M6 x 12 socket screws, with heads up to 10.22 mm across, are blown shank first, one every 4 seconds over two shifts, through a plastic hose 15 mm outside and 10.5 mm inside, and this part must hold that hose and guide each screw into a shuttle. It locates in a 14 mm bore, chamfered 0.3 mm at the inner face, through a steel plate 4 mm thick and 36 mm high, and the shuttle slides sideways just behind the plate. Two M3 threads in the plate may be placed on the horizontal line through the bore to suit, with a bracket's edge 29 mm to one side. An operator must be able to take it off quickly to clear a jam; 150 a year.

Screws strike the bore thousands of times a day, so it is stainless rather than aluminium. Grade 303 turns and threads well.

The bore is 10.3 mm, close enough to keep an 18 mm long screw pointing forward. The hose screws into an M15 x 1 thread in a 24 mm deep socket, with a relief at its floor. The body is 18 mm across there, a 1.5 mm wall outside the thread and 1.4 mm at the relief.

At the plate, a 13.96 mm pilot centres the part and ends 0.2 mm short of the inner face, so the shuttle can't touch it. A 1 mm chamfer inside its mouth cams a head that stands proud back down as the shuttle moves off, and the plate's own chamfer takes it down the last 0.2 mm.

The flange is 31 mm across, inside the plate's 36 mm, and 9 mm thick. Two screws at 12.2 mm from the axis hold it: their 5.5 mm heads clear the body by 0.45 mm and stay inside the flange's rim, though they overhang its 1 mm chamfer by 0.45 mm. Undoing them opens the screw's nest directly.

The model, in CadQuery:

```python
"""Feed inlet. The origin is on the bore's axis at the plate's outer face; x runs away from the shuttle, toward the hose (REAR), and y is horizontal."""

import cadquery as cq

SIDES = (-1, 1)
SLIP = 0.04  # off a shaft that slips or runs in its bore
BACK_T = 4
INLET_L, INLET_D, INLET_BORE, INLET_FLANGE_D, INLET_FLANGE_T, INLET_PILOT, INLET_SCREW_R = 49, 18, 10.3, 31, 9, 14, 12.2
FEED_HOSE, FEED_SOCKET = 15, 24  # feed hose 15 x 10.5 screws into the inlet

INLET_BOLTS = [s * INLET_SCREW_R for s in SIDES]
INLET_CHAMFER = 1  # it cams a head that stands proud back into the nest

front = 0.2 - BACK_T
socket = INLET_L - FEED_SOCKET
pilot_r = (INLET_PILOT - SLIP) / 2
flange_r = INLET_FLANGE_D / 2
body_r = INLET_D / 2
bore_r = INLET_BORE / 2
hose_r = FEED_HOSE / 2
recess_r = (FEED_HOSE + 0.2) / 2

outside = [
    (front, pilot_r - 0.3), (front + 0.3, pilot_r),
    (0, pilot_r),
    (0, flange_r - 0.3), (0.3, flange_r),
    (INLET_FLANGE_T - 1, flange_r), (INLET_FLANGE_T, flange_r - 1),
    (INLET_FLANGE_T, body_r),
    (INLET_L - 0.4, body_r), (INLET_L, body_r - 0.4),
]
inside = [
    (front, bore_r + INLET_CHAMFER), (front + INLET_CHAMFER, bore_r),
    (socket - 0.5, bore_r), (socket, bore_r + 0.5),
    (socket, recess_r), (socket + 2.5, recess_r),
    (socket + 2.5, hose_r), (INLET_L, hose_r),
]

inlet = (
    cq.Workplane("XY")
    .polyline(outside + inside[::-1])
    .close()
    .revolve(360, (0, 0, 0), (1, 0, 0))
)

# flange screws
screws = (
    cq.Workplane("YZ")
    .pushPoints([(y, 0) for y in INLET_BOLTS])
    .circle(3.4 / 2)
    .extrude(INLET_FLANGE_T)
)

result = inlet.cut(screws)
```
